I need the corner leg of a pedestal that carries a palletizing robot. We make 800 a year, four to a pedestal.

Measure from the leg's lower end. It stands on a 20 mm steel foot plate, and a 20 mm steel top plate lies on it at 815 mm. Two horizontal rails of 150 mm square steel tube meet it at right angles, on two adjacent sides. A pair is centred at 75 mm and another at 740 mm. Rails and leg should be flush outside.

Worst load, when the robot's turn is stopped hard: 20 kN down the leg and 10 kN sideways at its top. The frame is permanent, is painted, and stands in a damp hall.

The leg is S235 square tube, 150 x 150 x 5 mm, sawn to 815 mm. The same size as the rails makes every joint flush, and both ends are plain square cuts for welding to the plates.

Between the rails 515 mm is free. With both ends held, 10 kN sideways gives 10 x 0.515 / 2 = 2.6 kN m. The section modulus is about 132 cm³, so bending is 20 MPa, and 20 kN down adds 7 MPa. Strength would allow a thinner wall; 5 mm keeps the frame stiff and is easy to weld.

Plates close both ends, so hot air would be trapped during welding. An 8 mm vent at mid-length, through one wall, lets it out. I turn that wall towards the inside of the pedestal, away from splashes. That does not keep out the hall's damp air: through an open vent the leg would breathe it in, and water would gather at the foot, on unpainted steel. So I close it for good: once the frame is welded, cold and painted, a rubber sealing plug, made for an 8 mm hole in a 5 mm wall, is pressed into the vent.

The part in CadQuery (millimetres):

```python
"""Leg. It lies along x with its middle at the origin, so the brief's heights count from an end, at x = -407.5; the vent is in the wall at z = -75."""

import cadquery as cq

PEDESTAL_HEIGHT = 860

TUBE, TUBE_CORNER = 150, 8
TUBE_WALL = 5
TUBE_VENT = 8  # takes a sealing plug once the frame is painted
PLATE = 20
SEAT = 5
TABLE_HEIGHT = PEDESTAL_HEIGHT - SEAT
LEG_LENGTH = TABLE_HEIGHT - 2 * PLATE

length = LEG_LENGTH

bore = (
    cq.Workplane("XY")
    .box(length, TUBE - 2 * TUBE_WALL, TUBE - 2 * TUBE_WALL)
    .edges("|X")
    .fillet(TUBE_CORNER - TUBE_WALL)
)

tube = (
    cq.Workplane("XY")
    .box(length, TUBE, TUBE)
    .edges("|X")
    .fillet(TUBE_CORNER)
    .cut(bore)
    .faces("<Z")
    .workplane(origin=(0, 0, -TUBE / 2))
    .hole(TUBE_VENT, TUBE_WALL)
)

result = tube
```
